Shaft for a drone's outrunner motor, 1,900 rpm at most. The propeller is screwed to the motor's bell, so no drive torque passes through the shaft; it only holds the bell on its bearings.

Heights are from the motor's foot, towards the propeller:
- 6004 bearings, 20 mm bore, at 6 to 18 and 50 to 62; their inner rings' shoulders are 27 mm across
- a loose spacer fills 18 to 50
- the bell's 20 mm bore starts at 62, resting on the upper inner ring, and ends at a roof at 72
- an M8 × 20 screw comes through that roof, its head seated at 77, and must clamp bell, rings and spacer together

Nothing may stand below the foot. The propeller pulls away from the foot, or on half of the motors, which hang foot up, pushes towards it, with up to 574 N, as much as 85 mm off the axis. Water and spray get in. Eight motors per aircraft make 2,400 shafts a year.

A pull away from the foot hangs on the shaft, so it needs a collar under the lower bearing and a thread at the top. Both are round, and it is turned from 420 stainless bar in two chuckings.

The collar is 25 mm across and 3 mm thick. It bears on the inner ring and clears the seal. The shaft ends at 71.5, half a millimetre short of the bell's roof, so the screw clamps the rings and doesn't bottom on the shaft. The M8 thread is 16 mm deep, and the screw fills 14.5 of it.

Off-centre lift gives 574 × 0.085 = 49 N m. At the upper bearing, with the thread's hole taken out, that is 49,000 / 765 mm³ = 64 MPa. Lower down the moment falls, so a 13 mm bore, 41 mm deep from below, would cost little strength. It would save about 42 g a shaft.

But on the motors that hang foot up, this blind bore would be an open cup. It would hold 5.4 ml of water and spray, with no way to drain, and that pits 420 stainless. So the shaft is solid below the thread's hole, and carries the extra 42 g, 0.34 kg an aircraft.

CAD program (build123d, mm):

```python
"""Motor shaft."""

from math import radians, sin, tan
from build123d import *

BEARING_BORE = 20
BEARING_Z = (6, 50)
SHAFT_TOP = 71.5
SHAFT_THREAD = 16
FILLER_D = 150
PITCH = {3: 0.5, 4: 0.7, 5: 0.8, 6: 1, 8: 1.25, 10: 1.5, 12: 1.75, 20: 2.5, 32: 2, FILLER_D: 6}
UP = (Align.CENTER, Align.CENTER, Align.MIN)
CUT = Mode.SUBTRACT
Z = Vector(0, 0, 1)


def outline(corners, on=Plane.XY):
    """A polygon; a third number rounds that corner."""
    points = [Vector(*c[:2]) for c in corners]
    if sum(a.cross(b).Z for a, b in zip(points, points[1:] + points[:1])) < 0:
        return outline(corners[::-1], on)
    runs = []
    for k, (corner, at) in enumerate(zip(corners, points)):
        back, ahead = (points[k - 1] - at).normalized(), (points[(k + 1) % len(points)] - at).normalized()
        half, r = radians(back.get_angle(ahead)) / 2, sum(corner[2:])
        runs.append([at + back * r / tan(half), at + (back + ahead).normalized() * r * (1 / sin(half) - 1), at + ahead * r / tan(half)] if r else [at])
    with BuildSketch(on) as sketch:
        with BuildLine():
            for run, following in zip(runs, runs[1:] + runs[:1]):
                if len(run) > 1:
                    ThreePointArc(*run)
                Line(run[-1], following[0])
        make_face()
    return sketch.sketch


def rod(at, way, d, length, mode=Mode.ADD):
    with Locations(Plane(at, z_dir=way)):
        Cylinder(d / 2, length, align=UP, mode=mode)


def bore(at, way, d, depth):
    rod(at, way, d, depth, CUT)


def tapped(at, way, d, depth):
    """A blind thread, with the tap drill three pitches deeper."""
    bore(at, way, d, depth)
    bore(at, way, round(d - PITCH[d] + 0.01, 1), depth + 3 * PITCH[d])


def turn(profile, mode=Mode.ADD):
    """Revolves (radius, z) corners about z."""
    revolve(outline(profile, Plane.XZ), Axis.Z, mode=mode)


def shaft_profile():
    r, collar = BEARING_BORE / 2, BEARING_Z[0]
    return [(0, collar - 3), (12, collar - 3), (12.5, collar - 2.5), (12.5, collar), (r, collar), (r, SHAFT_TOP - 1), (r - 1, SHAFT_TOP), (0, SHAFT_TOP)]


with BuildPart() as part:
    turn(shaft_profile())
    tapped((0, 0, SHAFT_TOP), -Z, 8, SHAFT_THREAD)   # solid below: a bore from the foot would hold water when it hangs foot up

result = part.part
```
